Please design the side rail of the bed under a floor-mounted robot arm. Two lie parallel on the floor, inner faces 380 mm apart; we need 800 a year.

Measure from the middle of the rail's length. A mild steel plate, 600 mm along the rail and 25 mm thick, lies centred on top and covers the first 60 mm outward from the inner face. Two cross members butt against the inner face, centred at ±630 mm, each 200 mm along the rail and 100 mm high, tops level with the rail's. Two anchor lugs meet the same face at floor level, centred at ±485 mm, 80 mm long and 25.4 mm high. All are mild steel.

When the arm brakes sideways, the plate lifts one rail with about 16 kN, spread over its 600 mm; the anchors hold it down. Stay within 1,700 mm length and 110 mm width. The hall is dry.

Uplift between the anchors sets the section. Over the 970 mm span, 16 kN spread on the middle 600 mm gives 16 × (0.970/4 − 0.600/8) = 2.7 kN m.

I take S235 box tube, 150 high, 75 wide and 6 mm thick. Its section modulus is about 91 cm³, so the stress is about 30 MPa. A closed tube also resists the twist from a plate that bears on its inner side, and offers flat faces to the neighbours, which are welded on. Along the cross members' top edges and the lugs' bottom edges its 12 mm rounded corners leave a groove; the weld fills it, and under the lugs it is kept flush with the floor. The inner corner leaves one under the plate too, which still lies on 48 mm of flat.

The 75 mm width leaves a 15 mm ledge beside the plate for a fillet weld. Only the first 3 mm of it are flat, then the 12 mm corner begins; a 5 mm fillet still fits, since the corner has fallen only 0.2 mm where the weld ends. The length follows from the cross members: their outer edges lie at 730 mm, and 20 mm more for the weld gives 750 each way, 1,500 in all.

The rail needs no holes, so it is only sawn square. The cut edges are broken 0.3 mm with a file, and it is painted after the bed is welded.

CAD program (FreeCAD, mm):

```python
"""Bed rail."""

import FreeCAD as App
import Part
from FreeCAD import Vector

EDGE_BREAK = 0.3
RAIL = dict(w=75, h=150, wall=6, length=1500)
tube = RAIL
length = RAIL["length"]


def rounded_bar(w, h, radius):
    """Bar along X, centred on the origin, with its long edges rounded."""
    box = Part.makeBox(length, w, h, Vector(-length / 2, -w / 2, -h / 2))
    long_edges = [e for e in box.Edges if abs(e.CenterOfMass.x) < 0.001]
    return box.makeFillet(radius, long_edges)


outer = rounded_bar(tube["w"], tube["h"], 2 * tube["wall"])
inner = rounded_bar(tube["w"] - 2 * tube["wall"], tube["h"] - 2 * tube["wall"], tube["wall"])
bar = outer.cut(inner)

end_edges = [e for e in bar.Edges if abs(abs(e.CenterOfMass.x) - length / 2) < 0.001]
bar = bar.makeChamfer(EDGE_BREAK, end_edges)

result = bar
Part.show(result)
```
